A robot's panel gripper hangs from this member, and two slides run along it. Datum: middle of the face against the robot's adapter; x lengthwise, z down.

- Adapter: 150 mm disc with four M10 threads at (±38, ±16) mm and two 8 mm dowels at (±62, 0).
- Spacing screw along x at z = 38 mm. Its bearing blocks hang from faces at z = 10 mm, centred at x = −486 and +494 mm.
- Four rails, 20 mm wide and 460 mm long, under faces at z = 100 mm, centred at x = ±300, y = ±44 mm. Each pair must lie parallel.
- Brackets 42 mm wide pass up from the slides to the screw.
- A motor plate goes on the end at −x.
- Also screwed on: a cap on the end at +x, four M6 posts for a sensor plate under the lips at (±55, ±44) mm, a wiring duct on top, a valve block, a chain shelf and a hose clamp on one side, and two lead clamps on the other.
- Load: 1.2 kN down on each slide, out to x = 516 mm.
- Light; 1,500 a year.

The brackets have to reach the screw from below, so a closed tube is out. I use a channel open at the bottom, 120 mm wide, with 8 mm sides, a roof and two thick lips for the rails. The slot is 56 mm wide and clears each bracket by 7 mm. About 1.6 km a year pays for an extrusion die, and 6063-T6 extrudes well in this shape.

The section has about 4.7 million mm⁴. With 1.2 kN at 516 mm the end sinks less than 0.2 mm, so stiffness is ample.

An extrusion is not straight enough for rails. It carries 1 mm extra on the lips and under the roof, and one set-up mills the seats for rails, bearing blocks and adapter screws. Each rail seat leaves a 1 mm edge on its inner side, against which the rail is laid. The length of 1,080 mm covers the screw with its bearings and coupling.

CAD program (build123d, mm):

```python
"""Beam. Here z points up, and the face against the adapter lies at z = -46."""

import math
from collections import namedtuple
from build123d import *

Seat = namedtuple("Seat", "name plane d rise core fit", defaults=(0, False))
Flat = namedtuple("Flat", "name plane width height rise")
Holes = namedtuple("Holes", "name plane points d depth tap end pitch", defaults=(0, "point", 0))
Mouth = namedtuple("Mouth", "name plane d depth angle")
Groove = namedtuple("Groove", "name plane d width")


def facing(origin, way):
    """The plane at origin that looks along way. Its x is the part's X, or the part's Y if it looks along X."""
    way = Vector(way).normalized()
    x = Vector(0, 1, 0) if abs(way.X) > 0.95 else Vector(1, 0, 0)
    return Plane(origin, x - way * x.dot(way), way)


def polar(radius, angle):
    return (radius * math.cos(math.radians(angle)), radius * math.sin(math.radians(angle)))


def circle_of(d, count, start=0):
    return [polar(d / 2, start + 360 * k / count) for k in range(count)]


def corners(x, y, about=(0, 0)):
    return [(about[0] + i * x, about[1] + j * y) for i, j in ((1, 1), (-1, 1), (-1, -1), (1, -1))]


def oblong(width, height, radius=0, about=(0, 0)):
    return [(*p, radius) if radius else p for p in corners(width / 2, height / 2, about)]


UP = (0, 0, 1)
DOWN = (0, 0, -1)
LEFT = (0, 1, 0)
RIGHT = (0, -1, 0)
BACK = (-1, 0, 0)
CENTRE = [(0, 0)]
LEAD_IN = 0.5
CARBIDE_POINT = 140
CORNER = 10  # left by the end mill in a flat
PITCH = {3: 0.5, 4: 0.7, 5: 0.8, 6: 1, 8: 1.25, 10: 1.5, 12: 1.75, 16: 2, 20: 2.5, 24: 3}
BEAM, BEAM_WIDE, BEAM_TOP, BEAM_BOTTOM, BEAM_ROOF, SCREW_Z = 1080, 120, -46, -146, -56, -84
BEAM_STOCK = 1  # on the lips and under the roof, for the milled seats
BEAM_HALF = [(60, BEAM_TOP, 2), (60, BEAM_BOTTOM - BEAM_STOCK, 2), (28, BEAM_BOTTOM - BEAM_STOCK, 1), (28, -132, 1), (52, -132, 4), (52, -67, 2), (44, -63, 2), (44, BEAM_ROOF - BEAM_STOCK, 2)]
BEAM_SECTION = BEAM_HALF + [(-y, z, r) for y, z, r in reversed(BEAM_HALF)]
SPOOL_UNDER = facing((0, 0, BEAM_TOP), DOWN)
SPOOL_TAPS = Holes("beam screws", SPOOL_UNDER, corners(38, 16), 10, 24, 19)
SPOOL_DOWELS = Holes("beam dowels", SPOOL_UNDER, circle_of(124, 2), 8, 12, end="reamed")
RAIL_AT = 300
RAIL_Y = 44
RAIL_SCREWS = [-210 + 60 * k for k in range(8)]
BLOCK_FROM = 478
BLOCK_TO = 494
BLOCK_AT = (BLOCK_FROM + BLOCK_TO) / 2
THRUST_TO = 510
THRUST_AT = (BLOCK_FROM + THRUST_TO) / 2
BLOCK_SCREWS, THRUST_SCREWS = [(BLOCK_AT, y) for y in (14, -14)], [(THRUST_AT, y) for y in (18, -18)]
BEAM_UNDER, BEAM_OVER, BEAM_FRONT = facing((0, 0, BEAM_BOTTOM), DOWN), facing((0, 0, BEAM_TOP), UP), facing((0, -BEAM_WIDE / 2, 0), RIGHT)
RAIL_TAPS = Holes("rail screws", BEAM_UNDER, [(x + u, y) for x, y in corners(RAIL_AT, RAIL_Y) for u in RAIL_SCREWS], 5, 18, 16)
POST_TAPS = Holes("posts", BEAM_UNDER, corners(55, RAIL_Y), 6, 18, 16)
BEAM_BOLTS = Holes("adapter screws", BEAM_OVER, SPOOL_TAPS.points, 11, 11)
BLOCK_BOLTS = Holes("bearing block screws", BEAM_OVER, THRUST_SCREWS + [(-x, y) for x, y in BLOCK_SCREWS], 6.6, 11)
RAIL_SEATS = [Flat("rail seat", facing((0, side * (RAIL_Y + 8), BEAM_BOTTOM), DOWN), BEAM + 40, 36, BEAM_STOCK + 0.5) for side in (1, -1)]
ROOF_SEATS = [Flat("seat under the roof", facing((x, 0, BEAM_ROOF), DOWN), long, 52, BEAM_STOCK + 0.5) for x, long in ((-BLOCK_AT, 40), (0, 110), (THRUST_AT, 56))]
BEAM_DOWELS = [Holes("dowels", BEAM_OVER, points, d, 13, end="reamed") for points, d in ((SPOOL_DOWELS.points, 8), (circle_of(2 * BLOCK_AT, 2), 6))]
DUCT_TAPS = Holes("duct screws", BEAM_OVER, [(120, -42), (440, -42)], 4, 11, 8)
VALVES_AT = (-60, -74)
VALVE_TAPS = Holes("valve block screws", BEAM_FRONT, [(VALVES_AT[0] + x, VALVES_AT[1]) for x in (-40, 40)], 5, 12, 10)
END_CLAMP_TAP = Holes("hose end clamp", Plane((20, -BEAM_WIDE / 2, -56), DOWN, RIGHT), CENTRE, 8, 15.5, 14)
LEAD_CLAMP_TAPS = Holes("lead clamps", Plane((0, BEAM_WIDE / 2, SCREW_Z), BACK, LEFT), [(170, 0), (440, 0)], 8, 13, 11)
SHELF_TAPS = Holes("shelf screws", BEAM_FRONT, [(-220, -104), (40, -104)], 5, 12, 10)
END_SCREWS = [(-52, -54), (52, -54), (-35, -139), (35, -139)]
END_TAPS = [Holes("end screws", Plane((side * BEAM / 2, 0, 0), (0, side, 0), (side, 0, 0)), END_SCREWS, 5, 14, 11) for side in (1, -1)]
CUT = Mode.SUBTRACT


def outline(plane, points):
    """A sketch of a polygon; a third number rounds that corner."""
    with BuildSketch(plane) as sketch:
        Polygon(*[p[:2] for p in points], align=None)
        for radius in sorted({p[2] for p in points if len(p) > 2}):
            sharp = {(vertex.X, vertex.Y): vertex for vertex in sketch.vertices()}
            fillet([sharp[min(sharp, key=lambda at: math.dist(at, p[:2]))] for p in points if len(p) > 2 and p[2] == radius], radius)
    return sketch.sketch


def slab(plane, points, height, mode=Mode.ADD, taper=0, edge=0):
    """An extruded outline; edge rounds both its rims."""
    solid = extrude(outline(plane, points), height, dir=plane.z_dir, taper=taper, mode=Mode.PRIVATE)
    if edge:
        solid = solid.solid().fillet(edge, [e for face in solid.faces().filter_by(plane) for e in face.edges()])
    add(solid, mode=mode)
    return solid


def spun(plane, points, mode=Mode.ADD):
    """An outline (radius, height) revolved about the plane's normal."""
    return revolve(outline(Plane(plane.origin, plane.x_dir, -plane.y_dir), points), Axis(plane.origin, plane.z_dir), mode=mode)


def pitch_of(holes):
    return holes.pitch or PITCH[holes.d]


def drill_of(holes):
    return round(holes.d - pitch_of(holes) + 0.01, 1) if holes.tap else holes.d


def cutters(feature, drill_point):
    """What a seat, flat, groove, mouth or set of holes takes away."""
    if isinstance(feature, Flat):
        return [slab(feature.plane, oblong(feature.width, feature.height, CORNER), feature.rise, Mode.PRIVATE)]
    r = feature.d / 2
    if isinstance(feature, Seat):
        lead, left = LEAD_IN * feature.fit, max(feature.core / 2 - 2 * CORNER, 0)
        mouth = [(r, feature.rise - lead), (r + lead, feature.rise)] if lead else [(r, feature.rise)]
        return [spun(feature.plane, [(left, 0), (r, 0), *mouth, (left, feature.rise)], Mode.PRIVATE)]
    if isinstance(feature, Groove):
        return [spun(feature.plane, [(0, 0), (r, 0), (r, feature.width), (0, feature.width)], Mode.PRIVATE)]
    if isinstance(feature, Mouth):
        return [spun(feature.plane, [(0, 0), (r + feature.depth * math.tan(math.radians(feature.angle)), 0), (r, -feature.depth), (0, -feature.depth)], Mode.PRIVATE)]
    core = drill_of(feature) / 2
    point = core / math.tan(math.radians(drill_point / 2)) * (feature.end == "point")
    thread = [(r, -feature.tap), (core, -feature.tap)] if feature.tap else []
    hole = spun(Plane.XY, [(0, 0), (r, 0), *thread, (core, -feature.depth), (0, -feature.depth - point)], Mode.PRIVATE)
    return [place * hole for place in places(feature)]


def machine(*features, drill_point=CARBIDE_POINT):
    """Mills the seats, flats, grooves and mouths, and then drills the holes."""
    for drilling in (False, True):
        tools = [tool for feature in features if isinstance(feature, Holes) == drilling for tool in cutters(feature, drill_point)]
        if tools:
            add(tools, mode=CUT)


def places(holes, lift=0):
    return [holes.plane.location * Pos(x, y, lift) for x, y in holes.points]


with BuildPart() as beam:
    slab(Plane.YZ.offset(-BEAM / 2), BEAM_SECTION, BEAM)
    machine(*RAIL_SEATS, *ROOF_SEATS, *BEAM_DOWELS, RAIL_TAPS, POST_TAPS, BEAM_BOLTS, BLOCK_BOLTS, DUCT_TAPS, VALVE_TAPS, END_CLAMP_TAP, LEAD_CLAMP_TAPS, SHELF_TAPS, *END_TAPS)

result = beam.part
```
